At each front corner of a guide robot, an infrared sensor watches for stairs. Please design what holds and aims it.

Datum: the top of the 4 mm base plate, on the axis of the corner's curve; y points outward the way the sensor looks.
- The sensor's body is 30 × 13 mm and stands 13 mm off its back. Its ears have holes 37 mm apart.
- The middle of its face must lie at y 50, 15 mm below the datum, looking 35° below level.
- The plate has a notch 52 mm wide, open outward from y 29.
- At y 22 the plate has M3 threads at x ±32 and 6.3 mm holes at x ±20.

The load is only the sensor's few grams, with floor vibration. The aim must return after a sensor change. 240 a year; the same piece must suit left and right.

A tilted seat partly below the plate, at 240 a year, suits printing in PA12: the angle needs no tool and no second setup.

A foot 74 × 15 × 4 mm lies on the plate behind the notch. From it a nose 48 mm wide reaches out and down through the notch, with 2 mm of room on each side and 0.5 mm behind. It ends in a seat 14 mm high, tilted so that the sensor looks 35° down. The seat lies 13 mm behind the required face position, which is the sensor's own depth.

Two 6 mm pegs under the foot drop into the plate's holes. With 0.3 mm of play over a 40 mm pitch, the aim returns within about half a degree. Two M3 screws hold the foot down.

The sensor's own screws cut their threads in 2.3 mm pilots, 9 mm deep. The piece is symmetrical about its line of sight, so one shape serves both corners.

The part in CadQuery (millimetres):

```python
"""Front drop holder."""

import math
import cadquery as cq

LEAD_IN = 0.5
CLEAR = {2: 2.4, 3: 3.4, 4: 4.5, 5: 5.5, 6: 6.6, 8: 9}  # clearance holes for screws
PILOT = 2.3  # for 2.9 thread-forming screws
PEG = (6, 2.5)
PLATE_Z = 110
PLATE_T = 4
PLATE_TOP = PLATE_Z + PLATE_T
DROP_SENSOR = (30, 13, 13)
DROP_HOLES = 37
DROP_DIP = (35, 45)
DROP_R, DROP_Z = (50, 76), (99, 140)  # of the sensor's face; R from the middle of the base's corner
HOLDER_W = 48
HOLDER_TOP = (4, 46)
HOLDER_SEAT = 14
HOLDER_PILOT = 9
HOLDER_FOOT = (74, 15, 4)
HOLDER_R = (22, 59)
HOLDER_SCREWS = 64
HOLDER_PEGS = 40


def sin(angle):
    return math.sin(math.radians(angle))


def cos(angle):
    return math.cos(math.radians(angle))


def tan(angle):
    return math.tan(math.radians(angle))


end = 0

r, top, dip = HOLDER_R[end], HOLDER_TOP[end], DROP_DIP[end]
seat = cq.Plane(
    origin=(
        0,
        DROP_R[end] - DROP_SENSOR[2] * cos(dip),
        DROP_Z[end] - PLATE_TOP + DROP_SENSOR[2] * sin(dip),
    ),
    xDir=(1, 0, 0),
    normal=(0, -cos(dip), sin(dip)),
)
heel, toe = r - HOLDER_FOOT[1] / 2, r + HOLDER_FOOT[1] / 2
low, high = (seat.toWorldCoords((0, k * HOLDER_SEAT / 2, 0)) for k in (-1, 1))
profile = [
    (heel, 0),
    (toe, 0),
    (toe, low.z),
    (low.y, low.z),
    (high.y, high.z),
    (high.y - (top - high.z) / tan(dip), top),
    (heel, top),
]

foot = (
    cq.Workplane("XY", origin=(0, r, 0))
    .box(*HOLDER_FOOT, centered=(True, True, False))
    .edges("|Z")
    .fillet(4)
    .faces(">Z")
    .workplane()
    .rarray(HOLDER_SCREWS, 1, 2, 1)
    .hole(CLEAR[3])
)

# A side view (y, z), extruded along x.
body = cq.Workplane("YZ").polyline(profile).close().extrude(HOLDER_W / 2, both=True)

pegs = (
    cq.Workplane("XY", origin=(0, r, 0))
    .rarray(HOLDER_PEGS, 1, 2, 1)
    .circle(PEG[0] / 2)
    .extrude(-PEG[1])
    .faces("<Z")
    .edges()
    .chamfer(LEAD_IN)
)

pilots = (
    cq.Workplane(seat)
    .rarray(DROP_HOLES, 1, 2, 1)
    .circle(PILOT / 2)
    .extrude(HOLDER_PILOT)
)

result = foot.union(body).union(pegs).cut(pilots)
```
